In a robot's forearm a 100 W motor drives the wrist by a toothed belt, and this part holds the motor and lets the belt be tensioned by 2 mm either way, 150 a year. From the motor's axis, the forearm's flat floor has an opening 47 mm along the belt and 42 mm across, through which the motor hangs, and M3 threads 29 mm along and 15 mm across to every side; the motor has a 40 mm square flange, a 30 mm pilot and four M3 clearance holes on a 46 mm circle. The pulley's rim runs 16.8 mm above the floor, and at peak torque the belt pulls with about 52 N.

The motor hangs in the opening and the part bridges it from above, so a flat plate is enough. Mine is 72 x 44 mm and rests on 12.5 mm of floor at each end, still 10.5 mm with the belt fully slackened or tightened.

Four slots, 3.4 mm wide with 2 mm of travel each way, run along the belt. A 30 mm H7 bore centres the motor. Its four screws come up through its own flange into M3 threads in the plate, so their heads stay off the belt's side. The bore's 0.5 mm lead-in is on the underside, because the motor enters from below and would meet a square edge if it were on the belt's side; the two faces are otherwise alike, so the plate must be fitted with the lead-in down.

52 N is little, and thickness follows from those threads: 5 mm of 6061 gives each screw 1.7 diameters. It also leaves 11.8 mm below the pulley's rim. The blank is laser-cut, then bored, slotted and tapped on the mill.

The model, in CadQuery:

```python
"""J5 motor plate."""

import cadquery as cq

LEAD = 0.5
CLEAR = 3.4  # M3

# the motor
pilot = 30
pcd = 46
screw = 3

# the plate: +x points to the driven pulley
length, width, r = 72, 44, 6
thick = 5
slots = [(29, 15), (-29, 15), (-29, -15), (29, -15)]
SLIDE = 2  # belt take-up each way

plate = (
    cq.Workplane("XY")
    .box(length, width, thick, centered=(True, True, False))
    .edges("|Z")
    .fillet(r)
)

# motor pilot, with a lead-in: the motor enters from below
plate = (
    plate.faces(">Z")
    .workplane()
    .hole(pilot)
    .faces("<Z")
    .edges(cq.selectors.RadiusNthSelector(-1))
    .chamfer(LEAD)
)

# motor threads
plate = (
    plate.faces(">Z")
    .workplane()
    .polarArray(pcd / 2, 45, 360, 4)
    .hole(screw)
)

# slots
plate = (
    plate.faces(">Z")
    .workplane()
    .pushPoints(slots)
    .slot2D(2 * SLIDE + CLEAR, CLEAR)
    .cutThruAll()
)

result = plate
```
